A welding tractor's flux hopper hangs on a horizontal shaft behind it, and can be set to different leans. This part joins the hopper's back wall to the shaft.

Datum: the outer face of the flat back wall, to which the part is welded.
- The shaft points away from the wall, and has a flat on one side, 18 mm wide. An M8 clamp lever screws into that flat, its axis 22 mm from the wall. The flat runs from 11 mm before that axis to 28 mm beyond it.
- An M6 screw enters the same flat 18 mm farther out, to help hold the setting and to limit it.
- Hopper's range: the shaft lies from 9 degrees below the wall's normal to 3 degrees above it.
- Load: 11 N m about the lever's axis, with the hopper full. The hopper also swings with the shaft, up to 20 degrees each way about the shaft's axis, and its weight then bends the part sideways with up to 3.8 N m.
- It is painted with the hopper. 300 a year.

The part needs a face on the wall and a face on the shaft's flat, at right angles, so it is an angle bent from 4 mm mild steel, cut by laser and welded on.

The upright leg turns about a 9 mm hole for the lever, 22 mm from the wall. The M6 screw runs in an arc slot of 18 mm radius and 6.4 mm width. Its ends are set in by 0.6 degrees each, which the screw's play makes up, so with the lever's screw in the middle of its hole the lean stops at both ends of its 12 degrees. That screw has 0.5 mm of play each way, which can move either stop by 1.6 degrees.

While the hopper isn't swung, the load acts in the plane of that leg, its stiff direction: at its 50 mm root, 11 N m gives about 7 MPa. Swung by 20 degrees, the hopper also bends the leg across its 4 mm, with 11 x sin 20 = 3.8 N m: on the 37 mm of steel beside the lever's hole that gives just under 40 MPa. Even together they are far below the 235 MPa at which mild steel yields, so the leg can narrow to 28 mm at its tip. The bend has an inside radius of 4 mm and ends 8 mm from the wall, clear of the shaft's end at 11 mm. The foot, 50 mm high with 36 mm of flat, gives room for the welds.

The model, in FreeCAD:

```python
"""Hopper lug. Origin on the hopper's back, in the face that bears on the shaft's flat. It turns about the lever's screw, as far as the slot lets it."""

import math
import FreeCAD as App
import Part
from FreeCAD import Vector

SIDES = (-1, 1)
CLEAR = {3: 3.4, 4: 4.5, 5: 5.5, 6: 6.6, 8: 9, 10: 11, 12: 13.5}  # ISO 273 medium
HOPPER_LEAN = 9
HOPPER_LUG = 22
HOPPER_LUG_T = 4
LEAN_SCREW_R = 18
LEAN_BACK = 12


def polar(r, angle, centre=(0, 0)):
    return centre[0] + r * math.cos(math.radians(angle)), centre[1] + r * math.sin(math.radians(angle))


def rounded(points, radii):
    """A face with lines through the points, and an arc of the given radius at each corner."""
    edges, arcs, ends = [], [], []
    for k, (p, r) in enumerate(zip(points, radii)):
        if not r:
            ends.append((p, p))
            arcs.append(None)
            continue
        u, v = (points[k - 1] - p).normalize(), (points[(k + 1) % len(points)] - p).normalize()
        half = u.getAngle(v) / 2
        a, b = p + u * (r / math.tan(half)), p + v * (r / math.tan(half))
        middle = p + (u + v).normalize() * (r / math.sin(half) - r)
        ends.append((a, b))
        arcs.append(Part.Arc(a, middle, b).toShape())
    for arc, a, b in zip(arcs, ends, ends[1:] + ends[:1]):
        if arc:
            edges.append(arc)
        edges.append(Part.LineSegment(a[1], b[0]).toShape())
    return Part.Face(Part.Wire(edges))


def arc_slot(r, start, end, w, centre):
    """A curved slot, drawn in y, z."""
    mid = (start + end) / 2
    inner, outer = [[polar(r + s * w / 2, a, centre) for a in (start, mid, end)] for s in SIDES]
    first, last = [polar(w / 2, a + s * 90, polar(r, a, centre)) for s, a in zip(SIDES, (start, end))]
    arcs = [inner, (inner[2], last, outer[2]), outer, (outer[0], first, inner[0])]
    return Part.Face(Part.Wire([Part.Arc(*(Vector(0, y, z) for y, z in arc)).toShape() for arc in arcs]))


def bend(r, t, centre, width):
    """A quarter bend about z, from -y round to +x, with r inside."""
    inner, outer = [[Vector(*polar(q, a, centre), -width / 2) for a in (-90, -45, 0)] for q in (r, r + t)]
    edges = [
        Part.Arc(*inner).toShape(),
        Part.LineSegment(inner[2], outer[2]).toShape(),
        Part.Arc(*outer).toShape(),
        Part.LineSegment(outer[0], inner[0]).toShape(),
    ]
    return Part.Face(Part.Wire(edges)).extrude(Vector(0, 0, width))


t = HOPPER_LUG_T
foot = rounded(
    [Vector(-t * 2, 0, -25), Vector(-44, 0, -25), Vector(-44, 0, 25), Vector(-t * 2, 0, 25)],
    [0, 5, 5, 0],
).extrude(Vector(0, t, 0))

top = HOPPER_LUG + LEAN_SCREW_R + 8
upright = rounded(
    [
        Vector(0, t * 2, -25),
        Vector(0, t * 2, 25),
        Vector(0, t * 2 + 8, 25),
        Vector(0, top, 14),
        Vector(0, top, -14),
        Vector(0, t * 2 + 8, -25),
    ],
    [0, 0, 4, 9, 9, 4],
).extrude(Vector(-t, 0, 0))

lug = foot.multiFuse([bend(t, t, (-t * 2, t * 2), 50), upright]).removeSplitter()

hole = Part.makeCylinder(CLEAR[8] / 2, t, Vector(0, HOPPER_LUG, 0), Vector(-1, 0, 0))
slot = arc_slot(LEAN_SCREW_R, 0.6 - HOPPER_LEAN, LEAN_BACK - HOPPER_LEAN - 0.6, 6.4, (HOPPER_LUG, 0)).extrude(Vector(-t, 0, 0))

result = lug.cut(hole).cut(slot)
Part.show(result)
```
